Floor of a plug-in mains relay: 1,000,000 a year, one each. In mm: x forward from the body's centre, y across, z up from the blade tips. Socket seat: z=6.0.

- Terminals, 0.5 thick: commons x=-0.85, contact posts x=5.45 and 9.55, at y=±2.2 and ±6.6; coil pair x=-7.2, y=±6.6. Shanks reach 1.15 each way, but 1.75 outward at ±6.6. Shoulders rest at z=10.8; lugs 0.4 deep hold under z=6.4. Posts end at z=15.1, 1.6 apart; inner commons at 13.0.
- Yoke: feet 2.0 x 1.8, rear x=-12.1, y=±6.7, bottom z=9.9; 1.8 tongue on z=10.8, notched x=-7.8 to -6.0 outside y=±2.3; M2 x 4 screw from below, x=-7.2.
- Coil flange: front x=4.4. The moving carrier comes down to z=18.5.
- Shield tangs: 0.9 x 3.0, x=11.2, y=±5.9.
- Cover: inside 25.7 x 18.7, end windows 4.4 wide, z=7.75–9.5; pulled with 70 N.
- 1,000 V between poles; V-0; soldering nearby.

The base holds fourteen live terminals, the magnet and the shield, and must keep 1,000 V between poles. I mould it in PBT-GF30 V0, which stays stiff beside soldering.

- The block is 25.6 x 18.6 and 4.4 thick, with 0.05 a side in the cover. Coring between the rows leaves a 1.5 deck.
- Slots are 0.08 shorter than the shanks, for a press fit. The underside at 6.4 gives the 0.4 lugs just their room above the seat.
- Fins, 1.1 thick at the root, stand in the 1.6 between posts and rise to 18.2, 3.1 above them. Walls to 14.6 stand beside and behind the inner commons. Nine ribs underneath lengthen the surface path.
- The screw's head seats at 8.5, so its tip ends at 12.5, 0.1 below the tongue's top.
- Two pilots in the tongue's notches locate the yoke, each 1.8 square and 1.8 high, at x=-7.8 to -6.0, y=±2.3 to ±4.1. With only the one at +y, the tongue can slip toward -y by the 0.1 that the feet have in their notches.
- Two barbs, 0.5 x 4.2, hold the cover: 35 N each / (4.2 x 1.3) = 6.4 MPa.

CAD program (CadQuery, mm):

```python
"""Base."""

import cadquery as cq

DRAFT = 0.5
PLAY = 0.1
TIGHT = 0.08
PIN_T = 0.5
PIN_PITCH = 4.4
COIL_X = -7.2
COMMON_X = COIL_X + 6.35
NO_X = COMMON_X + 6.3
NC_X = NO_X + 4.1
COLUMNS, BARRIERS = (-1.5, -0.5, 0.5, 1.5), (-PIN_PITCH, 0, PIN_PITCH)
INNER_REACH = 1.4
OUTER_REACH = 2.0
SHOULDER = 0.25
RIM_Z = 6.0
BASE_L, BASE_W, BASE_Z, DECK = 25.6, 18.6, 6.4, 10.8
BARB = 0.5
BARB_L = 4.2
BARB_H = 1.5
BARB_Z = 7.9
RIB_T, RIB_H, FIN_T, FIN_TOP = 0.9, 3.8, 1.1, 18.2
YOKE_X = -12.1
YOKE_T = 1.8
YOKE_W = 15.4
FOOT_W = 2.0
FOOT_Z = 9.9
PILOT_X, PILOT_Y, PILOT_W = -7.8, 2.3, 1.8  # two pilots on the deck stand in notches of the tongue
SCREW_D = 2.0
SCREW_L = 4.0
SCREW_HEAD = 4.0
SCREW_Z = DECK + YOKE_T - PLAY - SCREW_L
POLE_X = 5.4
HEAD_H = 1.0
LINER_T = 0.8
PIP_H = 0.2
BOBBIN_X = YOKE_X + YOKE_T + LINER_T + PIP_H
BOBBIN_L = POLE_X - HEAD_H - BOBBIN_X
SHIELD_X = 11.2
TANG_W, TANGS = 3.0, [(SHIELD_X, -5.9), (SHIELD_X, 5.9)]


def level(z):
    return cq.Workplane("XY", origin=(0, 0, z))


def rounded(w, h, r):
    return cq.Sketch().rect(w, h).vertices().fillet(r)


height = DECK - BASE_Z
base = level(BASE_Z).placeSketch(rounded(BASE_L, BASE_W, 0.3)).extrude(height, taper=DRAFT)

# ramps that the cover snaps over
x = BASE_L / 2
barb = (
    cq.Workplane("XZ")
    .polyline([(x - PLAY, BARB_Z), (x + BARB, BARB_Z), (x + BARB, BARB_Z + 0.2), (x - PLAY, BARB_Z + BARB_H)])
    .close()
    .extrude(BARB_L / 2, both=True)
)
base = base.union(barb).union(barb.mirror("YZ"))

for x0, x1 in ((COIL_X + 2.4, COMMON_X + 0.2), (COMMON_X, NO_X), (NO_X, NC_X)):  # cored out between the rows
    core = (
        level(BASE_Z)
        .center((x0 + x1) / 2, 0)
        .placeSketch(rounded(x1 - x0 - 2.7, BASE_W - 3, 0.4))
        .extrude(height - 1.5, taper=1)
    )
    base = base.cut(core)

# Ribs between the poles, and a wall between the inner commons and the coil's leads
fin_x = BOBBIN_X + BOBBIN_L + PLAY
fins = (
    level(DECK)
    .pushPoints([(fin_x, y) for y in BARRIERS])
    .rect(NC_X + 1 - fin_x, FIN_T, centered=(False, True))
    .extrude(FIN_TOP - DECK, taper=DRAFT)
)
ribs = (
    level(DECK)
    .pushPoints([(COMMON_X - 1.3, y) for y in BARRIERS])
    .rect(3.7, RIB_T, centered=(False, True))
    .extrude(RIB_H, taper=DRAFT)
)
wall = (
    level(DECK)
    .center(COMMON_X - 1.3, 0)
    .rect(RIB_T, 2 * PIN_PITCH + RIB_T)
    .extrude(RIB_H, taper=DRAFT)
)
creepage = (  # creepage ribs underneath
    level(BASE_Z)
    .pushPoints([(x, y) for x in (COMMON_X, NO_X, NC_X) for y in BARRIERS])
    .rect(2.2, RIB_T)
    .extrude(RIM_Z - BASE_Z)
)
base = base.union(fins).union(ribs).union(wall).union(creepage)

edge = SHOULDER + TIGHT / 2
for column in COLUMNS:
    outer = abs(column) > 1
    reach = OUTER_REACH if outer else INNER_REACH
    shift = (reach - INNER_REACH) / 2 * (1 if column > 0 else -1)
    rows = (COIL_X, COMMON_X, NO_X, NC_X) if outer else (COMMON_X, NO_X, NC_X)
    slots = (
        level(BASE_Z)
        .pushPoints([(x, column * PIN_PITCH + shift) for x in rows])
        .rect(PIN_T, INNER_REACH + reach - 2 * edge)
        .extrude(height)
    )
    base = base.cut(slots)

# Seats of the screw and the shield
base = base.cut(
    level(BASE_Z).center(COIL_X, 0).circle((SCREW_HEAD + 0.6) / 2).extrude(SCREW_Z - BASE_Z, taper=1)
)
base = base.cut(level(BASE_Z).center(COIL_X, 0).circle((SCREW_D + 0.2) / 2).extrude(height))
base = base.cut(level(BASE_Z).pushPoints(TANGS).rect(RIB_T, TANG_W - TIGHT).extrude(height))

# notches for the yoke's feet, and pilots for its tongue
foot_y = (YOKE_W - FOOT_W) / 2
notches = (
    level(FOOT_Z)
    .pushPoints([(-BASE_L, -foot_y), (-BASE_L, foot_y)])
    .rect(YOKE_X + YOKE_T + BASE_L, FOOT_W + 2 * PLAY, centered=(False, True))
    .extrude(height)
)
pilot = (
    level(DECK)
    .center(PILOT_X, PILOT_Y)
    .rect(PILOT_W, PILOT_W, centered=False)
    .extrude(YOKE_T, taper=1)
)
base = base.cut(notches).union(pilot).union(pilot.mirror("XZ"))

result = base
```
